- The tilting part of a robot's wrist: it hangs in a fork, holds a pair of greased mitre gears and carries the tool's reducer.
- Datum: tilt axis (y) and tool axis (x).
- Fork: cheeks 64 mm apart, radius 54 mm about y.
- Tilt reducer at y = 28: output Ø50, six M5 on 38 mm, one Ø5 dowel, 74 N m peak. It alone locates the part along y. A Ø47 steel ring, 2 mm thick, lies under the screw heads. The reducer's Ø8 input shaft runs through the part along y.
- Opposite: ball bearing 40 × 52 × 7 from y = −30 to −23.
- Pinion unit, put in from the front: Ø33 body, Ø48 flange on a 0.5 mm shim seated at x = 58.5, three M3 on 41 mm.
- Tool reducer: Ø88 flange at x = 74, Ø66 spigot 10 mm long, ten M4 on 77 mm.
- M8 zero gauge at x = 74, y = 55, facing forward; its pin reaches back to a land on the cheek at x = 59.
- Two M10 grease plugs.
- At ±131° of tilt the part meets a fixed Ø20 stop buffer at x = 67, 44 mm from the tool axis.
- 1,000 a year.

A round nose and an ear for the gauge would waste much metal if milled from solid. A356 is sand cast without a core, then bored and milled from five sides.

The body is faced to 60 mm, which leaves 2 mm to each cheek. The Ø88 nose starts beyond the cheeks' radius, and its side meets the stop buffers.

A Ø50 recess, 2 mm deep, centres the tilt reducer on a 7 mm floor. Six M5 at about 9 kN each hold 6 × 9,000 × 0.12 × 0.019 = 123 N m by friction, above the 74 N m peak. The dowel only sets the angle. Bare heads would press the casting with 9,000 / 33 = 273 MPa, more than A356 bears, so the steel ring spreads their force.

From the other side a Ø48 bore makes the gear room and lets the screws in. The bearing seat at its mouth is Ø52.02 and 8 mm deep for a 7 mm ring, so the ring can float.

The Ø33 pinion bore opens into that room. The grease plugs sit on top and at the rear. The Ø12 hole in the floor, for the input shaft, leaves the gear room open to the tilt reducer, so the second plug must be out while grease is pressed in at the first.

The part in CadQuery (millimetres):

```python
"""Swivel housing."""

import math
import cadquery as cq

PITCH = {3: 0.5, 4: 0.7}
MIDDLE = [(0, 0)]


def px(x, way=1, y=0):
    return cq.Plane((x, y, 0), (0, 1, 0), (way, 0, 0))


def py(y, way=1):
    return cq.Plane((0, y, 0), (1, 0, 0), (0, way, 0))


def pz(z, way=1):
    return cq.Plane((0, 0, z), (1, 0, 0), (0, 0, way))


def polar(r, angle):
    return r * math.cos(math.radians(angle)), r * math.sin(math.radians(angle))


def ring(pcd, count, start=0):
    return [polar(pcd / 2, start + 360 * k / count) for k in range(count)]


EDGE = 0.3
STOCK = 4
SLIDE = 0.02  # play of a bearing ring that is pushed in by hand, or floats
SHIM_T = 0.5  # nominal: shims of 0.3 to 0.7 set the mitre gears' contact, and 0.05 to 0.12 of backlash
A5_Y = 28
A6_X = 100
J5 = py(A5_Y)
WAVE_OUT = 50
WAVE_FLANGE = 88
WAVE_SPIGOT = 66
WAVE_SEAT1 = 26
WAVE_L = 36
WAVE_RING = ring(77, 10)
A5_PCD = 38
OUTPUT_DOWEL = (5, 12)
A5_RING, A5_PINS = [spot for start in (45, 90, 135) for spot in ring(A5_PCD, 2, start)], [(A5_PCD / 2, 0)]

NOSE_X0 = 58
NOSE_X1 = A6_X - WAVE_SEAT1
A5_GAUGE = px(NOSE_X1, 1, 55)  # in an ear of the swivel's nose
SWIVEL_W = 30
SWIVEL_ROWS = [(-40, 33, 40, 6), (20, 33, 40, 5), (NOSE_X0 + 6, 31, 39, 2.6)]  # x, half width, half height, n
RETAINER_X, RETAINER_D = 62, 48  # the plate that shuts the pinion's bearings in
PINION_BORE, PINION_FLANGE_T = 33, 3  # the pinion comes out of the nose in its housing, with its gear on
PINION_SEAT = px(RETAINER_X - PINION_FLANGE_T - SHIM_T)
SWIVEL_PLUGS = [pz(37), px(-37, -1)]  # fresh grease goes in at one and drives the old out at the other


def section(x, half, height, n, slope):
    """The outline across X at x. n: 2 an ellipse, 6 nearly square. Both halves lean in from the middle by slope, the draft."""
    edges = []
    lean = min(slope * height, 0.6 * half)
    for high in (height, -height):
        turns = [k * math.pi / 400 for k in range(401)]
        rise = [abs(math.sin(t)) ** (2 / n) if 0 < k < 400 else 0 for k, t in enumerate(turns)]
        fine = [
            cq.Vector(x, (half - lean * r) * math.copysign(abs(math.cos(t)) ** (2 / n), math.cos(t)), high * r)
            for t, r in zip(turns, rise)
        ]
        run = [0]
        for a, b in zip(fine, fine[1:]):
            run.append(run[-1] + (b - a).Length)
        points = [fine[0]]
        for k in range(1, 12):
            s = run[-1] * k / 12
            i = sum(length <= s for length in run) - 1
            points.append(fine[i] + (fine[i + 1] - fine[i]) * ((s - run[i]) / (run[i + 1] - run[i])))
        points.append(fine[-1])
        ways = [cq.Vector(0, -lean, way * high).normalized() * (run[-1] / 12) for way in (1, -1)]
        edges.append(cq.Edge.makeSpline(points, tangents=ways, parameters=list(range(13)), scale=False))
    return cq.Wire.assembleEdges(edges)


def rounded(row, depth):
    """Rows that close the first end over depth, as a barrel about "y"."""
    x, half, height, n = row
    return [
        (x + depth * (1 - math.sqrt(1 - f * f)), half, height * f, n)
        for f in (0.12, 0.2, 0.3, 0.4, 0.5, 0.6, 0.7, 0.8, 0.87, 0.93, 0.97, 0.99, 1)
    ]


def even(rows):
    """Rows at even steps, on curves that pass through the given ones and never overshoot them: a loft through uneven sections bulges."""
    steps = [math.hypot(b[0] - a[0], max(abs(v - u) for u, v in zip(a[1:3], b[1:3]))) for a, b in zip(rows, rows[1:])]
    rates = [[(v - u) / h for u, v in zip(a, b)] for a, b, h in zip(rows, rows[1:], steps)]
    slopes = [
        rates[0],
        *([2 * p * q / (p + q) if p * q > 0 else 0 for p, q in zip(a, b)] for a, b in zip(rates, rates[1:])),
        rates[-1],
    ]
    out, count = [], min(max(round(sum(steps) / 15), 20), 40)
    for i in range(count):
        s, k = i * sum(steps) / (count - 1), 0
        while k < len(steps) - 1 and s > steps[k]:
            s, k = s - steps[k], k + 1
        t, h = s / steps[k], steps[k]
        out.append([
            (1 + 2 * t) * (1 - t) ** 2 * a + t * (1 - t) ** 2 * h * p + t * t * (3 - 2 * t) * b + t * t * (t - 1) * h * q
            for a, b, p, q in zip(rows[k], rows[k + 1], slopes[k], slopes[k + 1])
        ])
    return out


def body(rows, depth, draft=1.5):
    """A smooth solid along X through rows, closed round over depth at its first end."""
    rows = even(rounded(rows[0], depth) + rows[1:])
    near = [(rows[max(k - 1, 0)], rows[min(k + 1, len(rows) - 1)]) for k in range(len(rows))]
    steep = [min(math.hypot(1, abs(b[1] - a[1]) / (b[0] - a[0])), 4) for a, b in near]
    wires = [section(*r, math.tan(math.radians(draft)) * s) for r, s in zip(rows, steep)]
    return cq.Workplane(obj=cq.Solid.makeLoft(wires))


def spun(points, plane, spots=MIDDLE):
    """Round pieces with the half section (r, z), one at each spot of the plane."""
    piece = cq.Workplane("XZ").polyline(points).close().revolve(360, (0, 0, 0), (0, 1, 0)).val()
    return cq.Workplane(plane).pushPoints(spots).eachpoint(lambda loc: piece.moved(loc), True)


def disc(plane, d, height, spots=MIDDLE):
    """Cylinders that stand on the plane, or hang below it if height is negative."""
    return cq.Workplane(plane).pushPoints(spots).circle(d / 2).extrude(height)


def seat(plane, d, depth):
    """A bore for a fit, with a chamfered mouth."""
    r = d / 2
    return spun([(0, -depth), (r, -depth), (r, -EDGE), (r + EDGE, 0), (0, 0)], plane)


def tapped(plane, spots, d, depth):
    """Blind holes are drilled deeper than they are tapped."""
    r, core = d / 2, round(d - PITCH[d] + 0.01, 1) / 2
    deep = -depth - 2 * PITCH[d]
    tip = deep - core / math.tan(math.radians(140 / 2))
    return spun([(0, tip), (core, deep), (core, -depth), (r, -depth), (r, 0), (0, 0)], plane, spots)


flange = (
    cq.Workplane("XY")
    .polyline([(NOSE_X0 - 4, 0), (NOSE_X0 + 1.5, WAVE_FLANGE / 2), (NOSE_X1, WAVE_FLANGE / 2), (NOSE_X1, 0)])
    .close()
    .revolve(360, (0, 0, 0), (1, 0, 0))
    .edges("%CIRCLE")
    .edges("<X")
    .fillet(2)
)

# the gauge's ear
ear = (
    cq.Workplane("XY", origin=(NOSE_X1 - 5, A5_GAUGE.origin.y - 4, 0))
    .sketch()
    .rect(14, 28)
    .vertices()
    .fillet(3)
    .finalize()
    .extrude(9, taper=2)
    .mirror("XY", union=True)
)

blank = body(SWIVEL_ROWS, 40).union(flange).union(ear)

gauge_flat = (
    cq.Workplane(A5_GAUGE)
    .sketch()
    .rect(40, 30)
    .vertices()
    .fillet(10)
    .finalize()
    .extrude(STOCK)
)

cuts = [
    *(disc(py(s * SWIVEL_W, s), 2 * NOSE_X0 - 2, 6) for s in (-1, 1)),
    seat(py(SWIVEL_W), WAVE_OUT, SWIVEL_W - A5_Y),
    disc(py(-SWIVEL_W, -1), 48, -(SWIVEL_W + A5_Y - 7)),
    disc(J5, 5.5, -7, A5_RING),
    disc(J5, OUTPUT_DOWEL[0], -7, A5_PINS),
    disc(J5, 12, -7),
    seat(py(-SWIVEL_W, -1), 52 + SLIDE, 8),  # the trunnion's bearing floats: the reducer alone locates the swivel
    disc(px(NOSE_X1), WAVE_FLANGE + 6, STOCK),
    seat(px(NOSE_X1), WAVE_SPIGOT, WAVE_L - WAVE_SEAT1 + 1),
    disc(PINION_SEAT, RETAINER_D + 1, 4.5),
    seat(PINION_SEAT, PINION_BORE, 43),
    tapped(PINION_SEAT, ring(41, 3), 3, 6),
    tapped(px(NOSE_X1), WAVE_RING, 4, 9.5),
    gauge_flat,
    disc(A5_GAUGE, 8, -12),
]

# Seat and thread of each screw plug
for plug in SWIVEL_PLUGS:
    cuts += [disc(plug, 18, STOCK), disc(plug, 10, -14)]

result = blank
for tool in cuts:
    result = result.cut(tool, clean=False)
```
